A servo motor's steel rear face stands only 0.7 mm from the circuit board, and solder points on the board must never touch it.

1. Cover the rear face, 16 mm across, and stay on it through vibration.
2. Two solder tabs leave the face 6.3 mm either side of its centre. Each is 1 × 0.3 mm in section and passes on into the board. The piece goes on over them.
3. Leave air between the piece and the board.
4. The pocket's side walls are 9.1 mm from the motor's centre, on the line through the tabs.
5. The supply is 6 V; the motor gets warm.
6. 50,000 a year.

Six volts need little insulation; what matters is that the sheet is tough, thin and stays put. Self-adhesive electrical fibre paper, 0.25 mm thick, does this and leaves 0.45 mm of air over the board. One stroke of a steel-rule die cuts the whole outline, so its shape costs nothing extra.

The disc matches the motor's 16 mm face. Each tab passes through a 1.5 mm hole, about 0.2 mm clear of the tab's corners, so the piece drops on without careful aiming.

Round each hole the outline swells into an ear 4.8 mm across. A plain disc would leave 0.95 mm of paper outside the hole; the ear makes it 1.65 mm and covers the can's edge beside the live tab. The ears reach 8.7 mm from the centre, inside the pocket's walls.

The part in CadQuery (millimetres):

```python
"""Motor insulator."""

import cadquery as cq

MOTOR_D = 16
TAB_Y = 6.3
INSULATOR_T, INSULATOR_HOLE_D, INSULATOR_EAR_D = 0.25, 1.5, 4.8  # covers the motor's rear face, which stands 0.7 clear of the board

TABS = [(0, -TAB_Y), (0, TAB_Y)]

# The motor's rear face, with an ear round each solder tab.
ears = cq.Workplane("XY").pushPoints(TABS).circle(INSULATOR_EAR_D / 2).extrude(INSULATOR_T)
holes = cq.Workplane("XY").pushPoints(TABS).circle(INSULATOR_HOLE_D / 2).extrude(INSULATOR_T)

result = (
    cq.Workplane("XY")
    .circle(MOTOR_D / 2)
    .extrude(INSULATOR_T)
    .union(ears)
    .cut(holes)
)
```
